- Function: holds three radial pins of a torch's shock sensor without play, lets them lift out in a blow, and takes them back in the same place.
- Datum: the plane of the pins' axes. The pins are Ø4, 120° apart, with crowned noses that reach 16.2 mm radius, on a Ø25.8 ball that must be led back to centre.
- The ball enters from the rear. A spring presses it forward with 340 N, up to 540 N in a crash; the neck tilts and turns by up to 10°.
- Turning torque at release: 4.6 N m.
- Room: a Ø36 housing bore, from 13 mm ahead of the datum to 6.5 mm behind it, less at least 1 mm of insulation at the front and round the outside, since the housing is live.
- Quantity: 1,500 a year.

Each pin needs two flanks, so three vees give six contacts and take out all play. I choose square vees, open to the rear: the spring holds the pins in, and a blow lets them climb out.

The ring is turned from 100Cr6, notched and hardened through. Then the bore and the six flanks are ground, since crowned pins press them at thousands of MPa. It measures Ø33 outside, Ø26 inside and 16 mm long. The outside leaves 1.5 mm for insulation, and the bore leads the ball with 0.2 mm of play.

The flanks would meet 2.8 mm ahead of the pins' axes, which puts a Ø4 pin exactly on the datum. A relief 1.5 mm wide at the root gives the grinding wheel its run-out. About 7 mm of whole ring remain ahead of the vees.

There a 4.1 mm hole takes an insulating dowel against turning: 4.6 N m at 16.5 mm is 280 N, or 22 MPa of shear in a Ø4 dowel.

The part in CadQuery (millimetres):

```python
"""Seat, along X with its front face at x = 0; the datum, the plane of the pins' axes, lies at x = 10.5.

PIVOT_X (the datum), SEAT_DOWEL_X, HOUSING_X, BUSH_X and SEAT_X are places along the whole torch, not in this part.
"""

import math
import cadquery as cq

BOND = 0.1  # play of a soldered or bonded seat
PIVOT_X = -56
PIN_D = 4
PIN_ROLLS = (90, 210, 330)
SEAT_D, SEAT_BORE, SEAT_L, VEE_RELIEF_W, VEE_RELIEF_DEPTH = 33, 26, 16, 1.5, 0.5
DOWEL_D, DOWEL_L, SEAT_DOWEL_X, SEAT_DOWEL_FOOT, BUSH_FLANGE_L = 4, 8, -63, 12.4, 2.5
HOUSING_X = -71.5
HOUSING_LIP = 2.5
BUSH_X = HOUSING_X + HOUSING_LIP
SEAT_X = BUSH_X + BUSH_FLANGE_L
VEE_X = PIVOT_X - SEAT_X - PIN_D / 2 * math.sqrt(2)  # where the flanks of a vee meet, from the seat's front face


def seat_dowel(front):
    """The foot of the dowel that keys the seat, in a piece whose front face is at x = front."""
    return cq.Workplane("ZX", origin=(SEAT_DOWEL_X - front, SEAT_DOWEL_FOOT, 0))


def seat_ring(stock=0):
    """With so much stock in its bore."""
    bore = SEAT_BORE - 2 * stock
    return (
        cq.Workplane("YZ")
        .circle(SEAT_D / 2)
        .circle(bore / 2)
        .extrude(SEAT_L)
        .faces("<X")
        .edges(cq.selectors.RadiusNthSelector(-1))
        .chamfer(0.4)
        .faces(">X")
        .edges(cq.selectors.RadiusNthSelector(0))
        .chamfer(0.4 + stock)
    )


# Hardened ring with three square vees
depth = SEAT_L - VEE_X
relief = VEE_RELIEF_W / 2
vee = (
    cq.Workplane("XY")
    .workplane(offset=SEAT_BORE / 4)
    .polyline(
        [
            (VEE_X - VEE_RELIEF_DEPTH, -relief),  # run-out for the grinding wheel
            (VEE_X + relief, -relief),
            (SEAT_L, -depth),
            (SEAT_L, depth),
            (VEE_X + relief, relief),
            (VEE_X - VEE_RELIEF_DEPTH, relief),
        ]
    )
    .close()
    .extrude(SEAT_D / 2)
)

seat = seat_ring()
for roll in PIN_ROLLS:
    seat = seat.cut(vee.rotate((0, 0, 0), (1, 0, 0), roll))
seat = seat.cut(seat_dowel(SEAT_X).circle((DOWEL_D + BOND) / 2).extrude(DOWEL_L))

result = seat
```
